This plate is the equipment floor in the tail of a drone's pod. It holds two power boards and the pusher motor's speed controller, and spreads their heat.

- Datum: centre line x 0; y runs aft from the rear frame's aft face.
- It spans from that frame (4 mm thick) to a firewall whose front face is at y 204 and which is 3 mm thick. Both have a central slot for a 50 mm wide tongue, 3.2 mm high in the frame and 2.5 mm high in the firewall, with their lower edges level.
- Boards: 72 x 100 mm, centred at x ±38, y 57, with fixing holes on 62 x 90 mm. They stand 8 mm clear on pressed-in posts that need 4.2 mm holes.
- Controller: 66 mm across x 34 mm, centred at x -5, y 141, with M3 threads at (20, 154) and (-30, 128). It sheds roughly 20 W in cruise.
- Room: 160 mm wide up to y 115, narrowing to 90 mm at the firewall.
- 60 a year.

Heat and low weight decide the material: 1.52 mm 5052 aluminium sheet, laser-cut flat and anodised. Plywood would hold the boards but would trap the controller's heat.

The plate is 154 mm wide under the boards, then steps down to 76 mm at y 111, because the pod narrows toward the firewall. A 50 mm tongue at each end enters the neighbours' slots, 3.5 mm into the frame and 2.5 mm into the firewall, so the plate is located sideways and endways before it is bonded. In height the slots leave it 1.7 mm of play at the frame and 1 mm at the firewall, so it is held down on their lower edges while thickened epoxy sets in the gap above.

Under each board a 52 x 78 mm window with 10 mm corners saves weight and leaves a border for the posts. Eight 4.2 mm holes take those posts. The controller sits on unbroken sheet for contact, with two 3.4 mm holes for screws from below.

The part in build123d (millimetres):

```python
"""Power plate. Carries the two power boards and the pusher's controller, and spreads their heat.

The brief's datum, the rear frame's aft face, is at y 259 here; z 0 is the plate's underside.
"""

from build123d import *

SIDES = (1, -1)  # port, starboard
CLEAR = {2.2: 2.6, 2.5: 2.9, 3: 3.4, 4: 4.5, 5: 5.5}  # clearance holes, ISO 273 medium
ESC_HOLES = ((13, -25), (-13, 25))
FRAME_THICK = 4
REAR_FRAME_Y = 259
FIREWALL_Y = 466
DECK_PLATE_THICK = 1.52
DECK_PLATE_WIDTHS = (154, 76)
DECK_PLATE_STEP = 370
DECK_TENON = 50
POWER_BOARD_AT = (38, 316)
POWER_BOARD_PITCH = (62, 90)
PUSHER_ESC_AT = (-5, 400)
STANDOFF_HOLE = 4.2
FIREWALL_THICK = 3.04


def corners(width, depth, x=0, y=0):
    return [(x + i * width / 2, y + j * depth / 2) for i in SIDES for j in SIDES]


POWER_BOARDS = [(side * POWER_BOARD_AT[0], POWER_BOARD_AT[1]) for side in SIDES]
POWER_BOARD_HOLES = [hole for x, y in POWER_BOARDS for hole in corners(*POWER_BOARD_PITCH, x, y)]
PUSHER_ESC_HOLES = [(PUSHER_ESC_AT[0] - y, PUSHER_ESC_AT[1] + x) for x, y in ESC_HOLES]

with BuildPart() as plate:
    with BuildSketch():
        for width, end in zip(DECK_PLATE_WIDTHS, (DECK_PLATE_STEP, FIREWALL_Y - FIREWALL_THICK)):
            with Locations((0, (REAR_FRAME_Y + end) / 2)):
                Rectangle(width, end - REAR_FRAME_Y)
        with Locations((0, (REAR_FRAME_Y - FRAME_THICK + FIREWALL_Y) / 2)):
            Rectangle(DECK_TENON, FIREWALL_Y - REAR_FRAME_Y + FRAME_THICK - 1)
        with Locations(POWER_BOARDS):
            RectangleRounded(52, 78, 10, mode=Mode.SUBTRACT)
        with Locations(POWER_BOARD_HOLES):
            Circle(STANDOFF_HOLE / 2, mode=Mode.SUBTRACT)
        with Locations(PUSHER_ESC_HOLES):
            Circle(CLEAR[3] / 2, mode=Mode.SUBTRACT)
    extrude(amount=DECK_PLATE_THICK)

result = plate.part
```
